This housing swings ±120° between two tines of a robot's forearm and holds the tool's drive. The origin is where the swing axis (y) meets the tool axis (x, forward).

- Tines: inner faces at y = ±45; floor between them at x = −80.
- Swing gear, +y: output face at y = 28, pilot 56 × 3 mm, twelve M3 on a 28 mm circle, two stepped pins on 46 mm, 4 mm in the gear and 3 mm in this housing. Its 70 mm body needs a 70 × 80 × 5 shaft seal.
- Hollow journal, −y: lands at y = −44, pilot 35.6 mm, six M3 at six of seven equal places on 43 mm. Cables pass here, and the gear's screws are driven through this opening.
- Tool drive: lands at x = 54, pilot 63 × 5 mm, six M3 on 74 mm, and on the same circle, at y = 37, a pin that sits 4 × 5 mm in this housing. Its 40 mm square motor ends in a 36 mm cap at x = −43, with wires behind.
- Peak swing torque 51 N m.
- Mastering holes, 4 mm: in the −y face at x = −37.5, for a pin through the tine; on top at x = 38, for a gauge from the tool flange.
- One M4 earth point; one M4 vent on top, shut by a screw; coolant splash.
- 500 a year.

A closed shell round a motor, with seats on three sides, suits a sand casting made round one core. I use A356, heat treated, milled and painted.

Seen from the side, the body is a round of 52 mm radius about the swing axis, joined to one of 40 mm radius set 20 mm back. The rear then lies at x = −60. Inside the 4.5 mm wall, 12.5 mm remains behind the motor's cap for wires. With the larger round alone it would be 4.5 mm. The side faces are milled at y = ±44, which leaves 1 mm to each tine.

The gear bolts to an inner web, 4 mm thick under the screw heads. Those seats are cut through the journal's opening, the way the screws come. At 2 N m, twelve M3 hold 12 × 2,780 × 0.15 × 0.014 = 70 N m by friction, against 51.

The shaft seal is pressed into an 80 mm seat to a shoulder. The journal's side is 6 mm thick for its threads.

The part in CadQuery (millimetres):

```python
"""Wrist. J5 is the swing axis and J6 the tool axis; the trunnion is the hollow journal."""

import math
import cadquery as cq


def ring(pcd, count, start=0):
    """Points of a bolt circle."""
    turns = [math.radians(start + 360 * k / count) for k in range(count)]
    return [(pcd / 2 * math.cos(t), pcd / 2 * math.sin(t)) for t in turns]


STOCK = 2.5  # left on cast faces that are machined
DRAFT = 1.5  # upright walls lean for the sand mould
FILLET = 3
LEAD_IN = 0.5
PRESS = 0.02  # off the diameter of a dowel's hole
DRILL_POINT = 140
PITCH = {3: 0.5, 4: 0.7, 5: 0.8, 6: 1.0, 8: 1.25}
CLEAR = {3: 3.4, 4: 4.5, 5: 5.5, 6: 6.6, 8: 9, 10: 11}
COVER_THREAD = {3: 5.5, 4: 8.5}
DOWELS = {4: 9, 5: 12, 6: 14}  # length by diameter; pressed into the link, they reach one diameter into the reducer's output
DOWEL_STEP = 1
GEAR_5_BODY = 70
GEAR_5_OUT_Z, GEAR_5_OUT_D = 26, 56
GEAR_5_OUT_PCD, GEAR_5_OUT_N, GEAR_5_OUT_M = 28, 12, 3
GEAR_5_PIN_PCD = 46
GEAR_6_PCD, GEAR_6_N, GEAR_6_FIRST, GEAR_6_M = 74, 6, 30, 3
FLANGE_DOWELS = {"J2": (24, 8), "J6": (16, 5)}  # clock a drive with its sockets: length, depth in the link
PILOT_L = 3
SHAFT_SEAL_W = 5
SHAFT_SEAL_SEAT = 5.5
SHAFT_SEAL_ROOM = 7
TRUNNION_5_OD, TRUNNION_5_SEAT, TRUNNION_5_CHEEK = 65, 44, 54
TRUNNION_5_PILOT, TRUNNION_5_PCD, TRUNNION_5_M = 36, 43, 3
TRUNNION_5_TIE, TRUNNION_5_ZERO = 90, 180
RETAINER_W = 10
ZERO_PIN = 4
ZERO_DEPTH = 3.5
J6_ZERO_X = 38
TINE_OUT = TRUNNION_5_CHEEK
WRIST_SIDE, WRIST_VENT_Z, VENT_D = [(0, 0, 52), (-20, 0, 40)], 50, 11
WRIST_FRONT, WRIST_NECK, WRIST_EDGE = 54, 86, 10
WRIST_WALL, WRIST_SIDE_WALL, WRIST_BORE, WRIST_WEB = 4.5, 6, 63, 4
WRIST_THROAT_R = 5
WRIST_THROAT = [(17, 18), (9, 27.5), (-9, 27.5), (-24, 10),
                (-24, -10), (-9, -27.5), (9, -27.5), (17, -18)]  # behind the tool drive's seat; passes its motor with the sockets
WRIST_ZERO_PAD = 1.5  # inside the side wall, behind the blind mastering hole
J6_PLATE_PILOT = 5
J6_SEAT_X = WRIST_FRONT - J6_PLATE_PILOT - 1
WRIST_EARTH = (0, 26)
WRIST_EARTH_X = 24
WRIST_LUG_L = 14
J5_OUTPUT_Y = TINE_OUT - GEAR_5_OUT_Z


def outline(plane, a, b, inset=0):
    """The outline around two rounds (x, y, radius), drawn in by inset."""
    span = math.hypot(b[0] - a[0], b[1] - a[1])
    ux, uy = (b[0] - a[0]) / span, (b[1] - a[1]) / span
    lean = (a[2] - b[2]) / span
    across = math.sqrt(1 - lean**2)

    def on(c, along, out):
        r = c[2] - inset
        return (c[0] + r * (ux * along + uy * out), c[1] + r * (uy * along - ux * out))

    return (
        plane.moveTo(*on(a, lean, across))
        .lineTo(*on(b, lean, across))
        .threePointArc(on(b, 1, 0), on(b, lean, -across))
        .lineTo(*on(a, lean, -across))
        .threePointArc(on(a, -1, 0), on(a, lean, across))
        .close()
    )


def side_body(depth, edge, inset=0):
    """The side outline drawn from the middle towards -Y; it narrows by the draft, and edge rounds its far end."""
    return (
        outline(cq.Workplane("XZ"), *WRIST_SIDE, inset)
        .extrude(depth, taper=DRAFT)
        .faces("<Y").edges().fillet(edge)
    )


def pad(d, length, start, way):
    """A cone that widens by 60 degrees towards the wall it stands on."""
    return cq.Solid.makeCone(
        d / 2, d / 2 + length * math.tan(math.radians(60)), length, cq.Vector(*start), cq.Vector(*way)
    )


def spun(seat, points, profile):
    """Bodies of revolution from (radius, z) corners, one at each point of a seat."""
    tool = cq.Workplane("XZ").polyline([(0, 0), *profile]).close().revolve(360, (0, 0, 0), (0, 1, 0)).val()
    return seat.pushPoints(points).eachpoint(lambda loc: tool.moved(loc), True)


def bore(seat, depth, d):
    """A round seat with a lead-in."""
    r = d / 2
    return spun(seat, [(0, 0)], [(r + LEAD_IN, 0), (r, -LEAD_IN), (r, -depth), (0, -depth)])


def stepped(seat, depth, d, core_d, run_out, points):
    """Holes whose core drill runs on past the finished depth."""
    r, core, end = d / 2, core_d / 2, depth + run_out
    tip = end + core / math.tan(math.radians(DRILL_POINT / 2))
    return spun(seat, points, [(r, 0), (r, -depth), (core, -depth), (core, -end), (0, -tip)])


def tapped(seat, depth, m, points, run_out=3):
    return stepped(seat, depth, m, m - PITCH[m], run_out * PITCH[m], points)


def tapped_through(seat, wall, m, points):
    return tapped(seat, wall + 2.5 * PITCH[m], m, points)


def reamed(seat, depth, d, points):
    return stepped(seat, depth, d, round(d) - 0.2, 1, points)


def on_left(y):
    """A seat that looks to +Y."""
    return cq.Workplane("ZX", origin=(0, y, 0))


def on_right(y):
    """A seat that looks to -Y."""
    return cq.Workplane("XZ", origin=(0, y, 0))


def on_front(x):
    """A seat that looks to +X."""
    return cq.Workplane("YZ", origin=(x, 0, 0))


def on_top(z):
    """A seat that looks to +Z."""
    return cq.Workplane("XY", origin=(0, 0, z))


# Skin, with its sides faced
half = side_body(TRUNNION_5_SEAT + 1.5, WRIST_EDGE)
skin = (
    half.union(half.mirror("XZ"))
    .union(on_front(0).circle(WRIST_NECK / 2).extrude(WRIST_FRONT))
    .intersect(cq.Workplane("XY").box(200, 2 * TRUNNION_5_SEAT, 200))
)

# Room inside the casting
throat = (
    on_front(0)
    .polyline(WRIST_THROAT).close()
    .offset2D(WRIST_THROAT_R)
    .extrude(J6_SEAT_X + STOCK)
    .faces(">X").edges().fillet(FILLET)
)
room = (
    side_body(TRUNNION_5_SEAT - WRIST_SIDE_WALL, 6, WRIST_WALL)
    .union(side_body(J5_OUTPUT_Y - WRIST_WEB - 1.5, 3, WRIST_WALL).mirror("XZ"))
    .union(throat)
)

# Earth lug, hanging from the roof of the room with a rounded root
lug = (
    outline(on_front(WRIST_EARTH_X + STOCK), (*WRIST_EARTH, 4.5), (0, WRIST_VENT_Z, 8))
    .extrude(-(WRIST_LUG_L + STOCK))
    .faces("<X").edges().fillet(2)
)
root = cq.selectors.BoxSelector((9, -12, 38.8), (27.5, 12, 48), boundingbox=True)
room = room.cut(lug).edges(root).fillet(FILLET)

# Pads behind the vent screw and the mastering hole
zero_hole = ring(TRUNNION_5_OD + RETAINER_W, 1, TRUNNION_5_ZERO)
zero_x, zero_z = zero_hole[0]
zero_pad_y = TRUNNION_5_SEAT - WRIST_SIDE_WALL - WRIST_ZERO_PAD
room = (
    room
    .cut(pad(VENT_D - 2, WRIST_WALL, (0, 0, WRIST_VENT_Z - WRIST_WALL), (0, 0, 1)))
    .cut(pad(ZERO_PIN, TRUNNION_5_SEAT - zero_pad_y, (zero_x, -zero_pad_y, zero_z), (0, -1, 0)))
)

wrist = skin.cut(room)

# J5 reducer: its room, seal seat and output pilot
room_floor = J5_OUTPUT_Y + PILOT_L
wrist = (
    wrist
    .cut(on_left(room_floor).circle((GEAR_5_BODY + SHAFT_SEAL_ROOM) / 2).extrude(TRUNNION_5_SEAT - room_floor))
    .cut(bore(on_left(TRUNNION_5_SEAT), SHAFT_SEAL_SEAT, GEAR_5_BODY + 2 * SHAFT_SEAL_W))
    .cut(bore(on_left(room_floor), PILOT_L, GEAR_5_OUT_D))
)

# J5 output screws and dowels
# Two dowels between the output screws; they are not opposite, so the link fits one way only.
output_ring = ring(GEAR_5_OUT_PCD, GEAR_5_OUT_N, 180 / GEAR_5_OUT_N)
output_pins = [ring(GEAR_5_PIN_PCD, GEAR_5_OUT_N)[k] for k in (0, GEAR_5_OUT_N // 4)]
dowel_seat = max(GEAR_5_OUT_M, min(DOWELS)) - DOWEL_STEP - PRESS
wrist = (
    wrist
    .cut(on_right(J5_OUTPUT_Y).pushPoints(output_ring).circle(CLEAR[GEAR_5_OUT_M] / 2).extrude(WRIST_WEB + 2))
    .cut(on_right(J5_OUTPUT_Y).pushPoints(output_pins).circle(dowel_seat / 2).extrude(WRIST_WEB + 2))
    .cut(on_right(J5_OUTPUT_Y - WRIST_WEB).circle((TRUNNION_5_PILOT - 1) / 2).extrude(2))
)

# Trunnion: pilot bore, threads and mastering hole
# Seven places: the harness tie, then six screws, so that the trunnion fits one way only.
trunnion_ring = ring(TRUNNION_5_PCD, 7, TRUNNION_5_TIE)
trunnion_seat = on_right(-TRUNNION_5_SEAT)
wrist = (
    wrist
    .cut(bore(trunnion_seat, WRIST_SIDE_WALL + 1, TRUNNION_5_PILOT))
    .cut(tapped_through(trunnion_seat, WRIST_SIDE_WALL, TRUNNION_5_M, trunnion_ring[1:]))
    .cut(reamed(trunnion_seat, ZERO_DEPTH, ZERO_PIN, zero_hole))
)

# J6 plate seat, collar screws and flange dowel
front = on_front(WRIST_FRONT)
wrist = (
    wrist
    .cut(bore(front, WRIST_FRONT - J6_SEAT_X, WRIST_BORE))
    .cut(tapped(front, 7, GEAR_6_M, ring(GEAR_6_PCD, GEAR_6_N, GEAR_6_FIRST)))
    .cut(reamed(front, FLANGE_DOWELS["J6"][1], GEAR_6_M + DOWEL_STEP - PRESS, [(GEAR_6_PCD / 2, 0)]))
)

# Earth screw, J6 mastering hole and vent screw
wrist = (
    wrist
    .cut(on_front(WRIST_EARTH_X).pushPoints([WRIST_EARTH]).circle(5).extrude(STOCK))
    .cut(tapped(on_front(WRIST_EARTH_X), COVER_THREAD[4], 4, [WRIST_EARTH]))
    .cut(reamed(on_top(WRIST_NECK / 2), ZERO_DEPTH + 1, ZERO_PIN, [(J6_ZERO_X, 0)]))
    .cut(on_top(WRIST_VENT_Z).circle(VENT_D / 2).extrude(STOCK))
    .cut(tapped_through(on_top(WRIST_VENT_Z), WRIST_WALL, 4, [(0, 0)]))
)

result = wrist
```
